Under the head of each levelling screw of a wafer chuck goes an insulating bush. The screw is earthed; the shield plate that it pulls down is part of a low-leakage circuit for up to 500 V, and I ask for 2.5 mm of surface path between them.

The datum is the shield's top face, with a hole of 9 mm. Inside this hole an insulating sleeve with a 7 mm bore ends 1.5 mm below the datum; the new part should reach into it. Further down is the end of a steel post, 4.5 mm below the datum at mid-range. The part must land on it when the shield has been lowered by 0.5 mm, as this ends the adjustment.

The screw is M5 with a 9.5 mm button head, and pulls with up to 285 N all the time. Three go into each stage, so we need 450 a year, for a clean room at 15 to 30 °C.

The bush is a flange with a sleeve, turned from PEEK rod, which insulates and doesn't creep away under a screw that stays tight.

Its flange is 12 mm across and 1.5 mm thick. From the screw's head to the shield the path is (12 - 9.5) / 2 + 1.5 = 2.75 mm; at 11 mm across it would be 2.25 mm, too short. The head is hardly wider than the shield's hole, so the flange is loaded in shear round the hole's edge: 285 / (π x 9 x 1.5) = 6.7 MPa, which PEEK bears easily.

The sleeve's 4 mm length answers two requests. It ends 0.5 mm above the post and so stops the shield at the end of its range. It also enters the lower insulator by 4 - 1.5 = 2.5 mm, which closes the direct way from screw to shield.

At 6.9 mm across, the sleeve slips into the 7 mm bore. Its own bore of 5.2 mm passes the M5 screw.

The part in FreeCAD (millimetres):

```python
"""Levelling bush. Holds the levelling screw's head clear of the shield, and lands on the post at the end of the range."""

import FreeCAD as App
import Part
from FreeCAD import Vector

INSULATOR_T = 1.5
BUSH_PLAY = 0.1
LEVEL_POST_D = 7
LEVEL_BUSH_BORE, LEVEL_BUSH_L, LEVEL_BUSH_FLANGE_D = 5.2, 4, 12
Z = Vector(0, 0, 1)
ORIGIN = Vector(0, 0, 0)

bore = LEVEL_BUSH_BORE
d = LEVEL_POST_D
length = LEVEL_BUSH_L
flange_d = LEVEL_BUSH_FLANGE_D

flange = Part.makeCylinder(flange_d / 2, INSULATOR_T, ORIGIN, Z)
sleeve = Part.makeCylinder((d - BUSH_PLAY) / 2, length, ORIGIN, -Z)
hole = Part.makeCylinder(bore / 2, length + INSULATOR_T, Vector(0, 0, -length), Z)
bush = flange.fuse(sleeve).cut(hole).removeSplitter()

result = bush
Part.show(result)
```
